- Job: the seat between a gripper's two fingers that thick parts rest on. It also ends the upward travel of the drive nut.
- Datum: the lowest point of the body's saddle, on the centre axis. The saddle is a hollow of 61.5 mm radius, 28 mm deep along the finger pins.
- A square way, 18 × 18 mm, leads down from the saddle. From 2 mm below the datum up, it widens across the fingers at 45°.
- Two M4 screws, front and rear, point at the axis 9.5 mm below the datum. Their ends reach to 3.5 mm from the axis.
- At the end of its normal travel the nut's top is 26.75 mm below the datum. A 2 mm rubber ring on this part must stop it 0.6 mm later.
- Room: 50 mm across the fingers, 28 mm along the pins.
- Load: 690 N upward from the nut. Oily parts, indoors.
- 400 a year.

The nut sets the length. Its stop lies 26.75 − 0.6 − 2 = 24.15 mm below the datum, so a stem hangs down to there with the rubber ring under it. It is 17.8 × 17.9 mm, which leaves 0.1 and 0.05 mm a side in the way.

On top, a 44 × 25 mm plate, 1.5 mm thick, lies in the saddle and spreads the load of a part over it. Its upper face has a radius of 60 mm. A 120 mm cylinder would just nest in it, but the fingers, even wide open, hold one that thick off the palm. The thickest that reaches it is about 105 mm, and like all smaller ones it settles on the lowest line. Fillets of 3.5 mm join stem and plate, where the way widens.

One hole runs through the stem and is tapped M4 for both screws. At 690 N each screw takes 345 N in shear, about 40 MPa. 6061 is enough, and hollow, plate and stem are milled as one outline from the side.

The model, in CadQuery:

```python
"""Palm. Origin: the underside of its stem, which carries the upper buffer."""

import math
import cadquery as cq


def polar(start, length, angle):
    return start[0] + length * math.cos(math.radians(angle)), start[1] + length * math.sin(math.radians(angle))


def heading(start, end):
    return math.degrees(math.atan2(end[1] - start[1], end[0] - start[0]))


OPENING = 117
ROOT = (15, 162)
LEAN = 39.5  # of phalanx and guide bars from upright, at that opening
GUIDE_L = 80
OUTER_L, CRANK_L, PUSH_L = 80, 40, 40
HEEL_L, HEEL_ANGLE = 20, -30
WRIST_X = 25  # the push link's pin in the crosshead
GUIDE_ROOT = polar(ROOT, HEEL_L, HEEL_ANGLE)


def linkage(opening):
    """Heel, elbow and wrist pin at an opening of the pads."""
    lean = math.degrees(math.asin(math.sin(math.radians(LEAN)) + (opening - OPENING) / 2 / GUIDE_L))
    heel = polar(GUIDE_ROOT, GUIDE_L, 90 - lean)
    span = math.dist(ROOT, heel)
    spread = math.degrees(math.acos((CRANK_L**2 + span**2 - OUTER_L**2) / (2 * CRANK_L * span)))
    elbow = polar(ROOT, CRANK_L, heading(ROOT, heel) - spread)
    return heel, elbow, (WRIST_X, elbow[1] - math.sqrt(PUSH_L**2 - (elbow[0] - WRIST_X) ** 2))


WRIST = linkage(OPENING)[2]
LIFT_SHUT = round(linkage(0)[2][1] - WRIST[1], 2)
LOOSE = 0.1
SLIP = 0.05
HEAD_Y = 14
DEEP_CORNER_R = 3.5
SLOT_Y = 9
PALM_Z, PALM_R, PALM_T, PALM_X, PALM_Y = 167, 60, 1.5, 22, 12.5
PALM_SCREW = (0, 156, 13.5)
BUFFER_T = 2
OVERTRAVEL = 0.6  # left under the upper buffer when the pads meet, so that a thin sheet gets the full grip
NUT_FLANGE_T = 3
CROSSHEAD_T = 10
CROSSHEAD_Z = WRIST[1] - CROSSHEAD_T / 2
STEM_Z = CROSSHEAD_Z + LIFT_SHUT + CROSSHEAD_T + NUT_FLANGE_T + OVERTRAVEL + BUFFER_T
STEM_X, STEM_Y = SLOT_Y - LOOSE, SLOT_Y - SLIP

plate = (
    cq.Workplane("XZ")
    .center(0, PALM_Z + PALM_R - STEM_Z)
    .circle(PALM_R + PALM_T)
    .extrude(PALM_Y, both=True)
    .intersect(cq.Workplane("XY").box(2 * PALM_X, 2 * PALM_Y, PALM_R))
)
stem = (
    plate.intersect(cq.Workplane("XY").box(2 * PALM_X, 2 * STEM_Y, PALM_R))
    .union(cq.Workplane("XY").box(2 * STEM_X, 2 * STEM_Y, PALM_Z - STEM_Z, centered=(True, True, False)))
    .edges("|Y")
    .edges(">>Z[1]")  # the corners between stem and plate
    .fillet(DEEP_CORNER_R)
)
hollow = (
    cq.Workplane("XZ")
    .center(0, PALM_Z + PALM_R - STEM_Z)
    .circle(PALM_R)
    .extrude(HEAD_Y, both=True)
)
screw_hole = (
    cq.Workplane("XZ")
    .center(0, PALM_SCREW[1] - STEM_Z)
    .circle(2)
    .extrude(HEAD_Y, both=True)
)

result = plate.union(stem).cut(hollow).cut(screw_hole)
```
